- Encloses the bolted joint of a 24 kV connector at line voltage, so that the air round it carries no field. Impulse to earth: 125 kV.
- Datum: bushing axis x and cable axis z cross at 0.
- Bushing cone: Ø46 at x = 15.5, Ø56 at x = 105.5.
- Rear plug cone: Ø46 at x = -0.3, Ø56 at x = -63.5.
- Cable lug, pushed up from below: palm 42.1 wide, from x = 7.5 to 14, its end rounded at R22 about the x axis. It must stop there. Lower down, its back slopes to x = 0.5 at z = -38; touch it there.
- Cable adapter: Ø53.5 at its top, z = -114, with a 3 mm edge radius.
- Earthed skin outside: inside Ø73.5 round x, Ø77 round z. Leave at least 8.5 mm.
- Goes in through a Ø64 opening. Insulating rubber is then cured round it.
- Quantity: 30,000 a year.

This part has to hold a voltage, bond to the rubber round it and stretch over its neighbours. Conductive EPDM does all three. The bores are moulded smaller across than what fills them, by 1.5 mm at the bushing, 2 mm at the plug and 1.9 mm at the adapter, which the cable swells further, so that they grip with no air between. It is moulded over three cores, with the parting in the plane of the T.

A ring of Ø55 surrounds the joint and a sleeve of Ø59 surrounds the cable bore. Both keep the insulation near 9 mm, and both pass the Ø64 opening, the ring with 62.4 mm over its rounded corners. The chamber is Ø44, so the palm's R22 end stops on its roof.

The throat is 43.5 mm wide, which leaves the palm 1.4 mm to slide. Its rear wall at x = 1.5 is pressed 1 mm by the lug's slope, and this contact gives the screen its voltage.

The ring reaches about 9 mm onto the bushing, and the sleeve laps 12 mm of the adapter's full diameter. The field is highest at these free ends, so they are rounded at 1.5 mm and curl away from the joints.

CAD program (build123d, mm):

```python
"""Inner screen."""

from functools import cache
from build123d import *

LEG = 210
FRONT, REAR = 111, 66
RECESS_D, RECESS = 64, 8  # diameter and depth of the opening at the housing's lower end
CAP_T = 2.5
MOUTH_X = CAP_T - REAR
TUBE_D, TUBE_WALL = 28, 3.25
PALM_T = 2 * TUBE_WALL
PALM_R = 22
CONTACT_X = TUBE_D / 2
CONE_TIP_D, CONE_FOOT_D, CONE_L, COLLAR_D, CONTACT_PROUD = 46, 56, 90, 70, 1.5
CONE_GRIP, COLLAR_GRIP = 1.5, 1
CUFF_BORE = COLLAR_D - COLLAR_GRIP
TIP_X = CONTACT_X + CONTACT_PROUD
SHOULDER_X = TIP_X + CONE_L
CHAMBER_D = 2 * PALM_R
RING_D, RING_REAR, RING_FRONT = 55, -9, 25
THROAT_T, THROAT_W, THROAT_R, THROAT_WALL, THROAT_END = 12.5, 43.5, 0.7, 3, -38
THROAT_X = CONTACT_X - THROAT_T / 2
SLEEVE_D, SLEEVE_TOP, SLEEVE_END = 59, -33, -130
BORE_TOP, BORE_TOP_D, BORE_FOOT_D = -52, 51, 52.5
CURL_R, RING_CURL_D, SLEEVE_CURL_D = 1.5, 45, 51.5
WASHER_T = 3
NUT_H = 10.8
WASHER_X = CONTACT_X - PALM_T
NUT_X = WASHER_X - 2 * WASHER_T
PLUG_X = NUT_X - NUT_H
CUP = 9.5
PLUG_NOSE = 0.5 - CUP
SOCKET_D = 54


def outline(points, plane=Plane.XZ):
    """A face through (u, v) points; a third number rounds that corner."""
    with BuildSketch(plane) as sketch:
        with BuildLine():
            Polyline([p[:2] for p in points], close=True)
        make_face()
        for u, v, radius in (p for p in points if len(p) == 3):
            fillet(sketch.vertices().sort_by_distance((u, v, 0))[0], radius)
    return sketch.sketch.face()


def flattened(rounds, flats, x):
    """A round bar through (z, d) that runs into a flat one through (z, thick, wide, corner) about x."""
    turns = [quarter + side for quarter in range(0, 450, 90) for side in (-4, 4)][:9]
    with BuildPart() as bar:
        for z, d in rounds:
            with BuildSketch(Plane.XY.offset(z)):
                Circle(d / 2)
        loft(ruled=True)
        # The last round again, with an arc for each side and corner of the flat
        add(Face(Wire([Edge.make_circle(d / 2, Plane.XY.offset(z), a, b) for a, b in zip(turns, turns[1:])])), clean=False)
        for z, thick, wide, corner in flats:
            with BuildSketch(Plane((x, 0, z))):
                RectangleRounded(thick, wide, corner)
        loft(ruled=True)
    return bar.part


@cache
def bushing_socket():
    tip, foot, collar = (CONE_TIP_D - CONE_GRIP) / 2, (CONE_FOOT_D - CONE_GRIP) / 2, CUFF_BORE / 2
    with BuildPart() as room:
        revolve(outline([(0, 0), (0, CHAMBER_D / 2), (TIP_X, tip), (SHOULDER_X, foot, 1.5),
                         (SHOULDER_X, collar), (FRONT, collar), (FRONT, 0)]), Axis.X)
    return room.part


@cache
def plug_socket():
    with BuildPart() as room:
        revolve(outline([(0, 0), (0, CHAMBER_D / 2), (PLUG_X - PLUG_NOSE, CHAMBER_D / 2),
                         (MOUTH_X, SOCKET_D / 2), (MOUTH_X, 0)]), Axis.X)
    return room.part


@cache
def cable_bore():
    with BuildPart() as room:
        add(flattened([(RECESS - LEG, BORE_FOOT_D), (BORE_TOP, BORE_TOP_D)],
                      [(z, THROAT_T, THROAT_W, THROAT_R) for z in (THROAT_END, 0)], THROAT_X))
        with BuildSketch(Plane.XY.offset(-LEG)):
            Circle(RECESS_D / 2)
        extrude(amount=RECESS)
    return room.part


@cache
def live_room():
    """All that lies within the inner screen's outside."""
    ring, sleeve, root = RING_CURL_D / 2, SLEEVE_CURL_D / 2, CURL_R + 0.5
    with BuildPart() as room:
        revolve(outline([(0, SLEEVE_END + root), (sleeve, SLEEVE_END + root), (sleeve, SLEEVE_END, CURL_R),
                         (SLEEVE_D / 2, SLEEVE_END, 2), (SLEEVE_D / 2, SLEEVE_TOP, 8), (0, SLEEVE_TOP)]), Axis.Z)
        with BuildSketch(Plane((THROAT_X, 0, 0))):
            RectangleRounded(THROAT_T + 2 * THROAT_WALL, THROAT_W + 2 * THROAT_WALL, THROAT_WALL + 2)
        extrude(amount=THROAT_END - THROAT_WALL)
        revolve(outline([(RING_REAR + root, 0), (RING_REAR + root, ring), (RING_REAR, ring, CURL_R), (RING_REAR, RING_D / 2, 3),
                         (RING_FRONT, RING_D / 2, 3), (RING_FRONT, ring, CURL_R), (RING_FRONT - root, ring), (RING_FRONT - root, 0)]), Axis.X)
    return room.part


with BuildPart() as screen:
    add(live_room())
    for room in (bushing_socket(), plug_socket(), cable_bore()):
        add(room, mode=Mode.SUBTRACT)

result = screen.part
```
